The lower half of the control head on a cart's steering tiller closes the switch housing from below.

Datum: where the stem's axis (z, up) crosses the handlebar's axis (y). The halves part at z = 0.
- Stem 32 mm in diameter; handlebar 22 mm, already welded to it.
- The upper half's rim is an eight-sided outline with corners at x/y −58/±45, −22/±90, 20/±90 and 44/±52 mm, rounded to 30 mm.
- Its screw holes, for 3.5 × 16 mm tapping screws, are at −30/±26 and 20/±38 mm.
- Cables of 7 and 4 mm enter from below at −4/±52 mm.
- The stem has a pilot hole for a 2.9 mm screw at z = −38 mm, on its −y side.
- Knocks from hands and door frames.
- 40 a year.

At 40 a year a mould makes no sense, so the shell is printed in ASA, rim down on supports. Its walls are 3 mm thick.

The handlebar is already welded on, so the shell must slide up the stem from below. A collar with a 32.6 mm bore guides it and reaches 52 mm below the parting, past the pilot hole, where one small screw fixes it. Half-round cut-outs go under the handlebar and stop the shell from turning. They are 22.6 mm across, the same play as in the collar. The bar's own 22 mm would leave nothing for its paint or for the print's error, and the shell could jam on the bar before it is home.

The bowl is 24 mm deep, with sides that slope in at 25°. Four solid bosses take the closing screws. Their heads sit in wells, 6 mm below the parting, which leaves 10 mm of each 16 mm screw for the upper half. Two 10 mm holes let the cables in.

The part in build123d (millimetres):

```python
"""Head bottom."""

import math
from build123d import *

SIDES = (-1, 1)
ON = (Align.CENTER, Align.CENTER, Align.MIN)
UNDER = (Align.CENTER, Align.CENTER, Align.MAX)
EAST = (1, 0, 0)
NORTH = (0, 1, 0)
SOUTH = (0, -1, 0)
UP = (0, 0, 1)
CLEAR = {3: 3.4, 4: 4.5, 5: 5.5, 6: 6.6, 8: 9, 10: 11, 12: 13.5}


def around(at, dx, dy):
    return [(at[0] + s * dx, at[1] + s * dy) for s in SIDES]


TILLER_D = 32
BAR_D = 22
BAR_L = 560
HEAD_PLAN = [(-58, -45), (-22, -90), (20, -90), (44, -52), (44, 52), (20, 90), (-22, 90), (-58, 45)]
HEAD_TOP, HEAD_BOTTOM, HEAD_TAPER, HEAD_WALL, HEAD_COLLAR_D, HEAD_COLLAR = 44, 24, 25, 3, 42, 52
HEAD_SCREWS = around((-30, 0), 0, 26) + around((20, 0), 0, 38)
COLLAR_SCREW_Z = -38


def at(origin, z_dir=UP, x_dir=None):
    """A place whose z points that way."""
    return Plane(origin, x_dir or (NORTH if abs(z_dir[0]) > 0.5 else EAST), z_dir).location if x_dir or sum(map(abs, z_dir)) == 1 else Plane(origin, z_dir=z_dir).location


def ring(d, bore, plane=Plane.XY):
    with BuildSketch(plane) as section:
        Circle(d / 2)
        if bore:
            Circle(bore / 2, mode=Mode.SUBTRACT)
    return section.sketch


def head_body(height, wall=0):
    """The control head on one side of its parting; with a wall, the room inside it."""
    inset = wall / math.cos(math.radians(HEAD_TAPER))
    reach = height - math.copysign(wall, height)
    with BuildPart() as body:
        for z, shrink in ((0, inset), (reach, inset + abs(reach) * math.tan(math.radians(HEAD_TAPER)))):
            with BuildSketch(Plane.XY.offset(z)) as section:
                Polygon(*HEAD_PLAN, align=None)
                offset(amount=-shrink, kind=Kind.INTERSECTION)
                fillet(section.vertices(), 30 - shrink)
        loft(ruled=True)
        if wall:
            with Locations(*HEAD_SCREWS):
                Cylinder(5.5, 2 * HEAD_TOP, mode=Mode.SUBTRACT)  # screw bosses
        else:
            fillet(body.faces().sort_by(Axis.Z)[-1 if height > 0 else 0].edges(), 4)
    return body.part


with BuildPart() as shell:
    add(head_body(-HEAD_BOTTOM))
    Cylinder(HEAD_COLLAR_D / 2, HEAD_COLLAR, align=UNDER)
    add(head_body(-HEAD_BOTTOM, HEAD_WALL), mode=Mode.SUBTRACT)
    Cylinder(TILLER_D / 2 + 0.3, HEAD_COLLAR, align=UNDER, mode=Mode.SUBTRACT)
    extrude(ring(BAR_D + 0.6, 0, Plane.XZ), amount=BAR_L / 2, both=True, mode=Mode.SUBTRACT)  # room for the bar's paint and the print's error
    with Locations(*HEAD_SCREWS):
        Cylinder(2, HEAD_BOTTOM, align=UNDER, mode=Mode.SUBTRACT)
    with Locations(*[(*p, -6) for p in HEAD_SCREWS]):
        Cylinder(3.8, HEAD_BOTTOM, align=UNDER, mode=Mode.SUBTRACT)
    with Locations(*[(-4, s * 52, -HEAD_BOTTOM) for s in SIDES]):
        Cylinder(5, 4 * HEAD_WALL, mode=Mode.SUBTRACT)  # cable ways
    with Locations(at((0, 0, COLLAR_SCREW_Z), SOUTH)):
        Cylinder(CLEAR[3] / 2, HEAD_COLLAR_D / 2, align=ON, mode=Mode.SUBTRACT)

result = shell.part
```
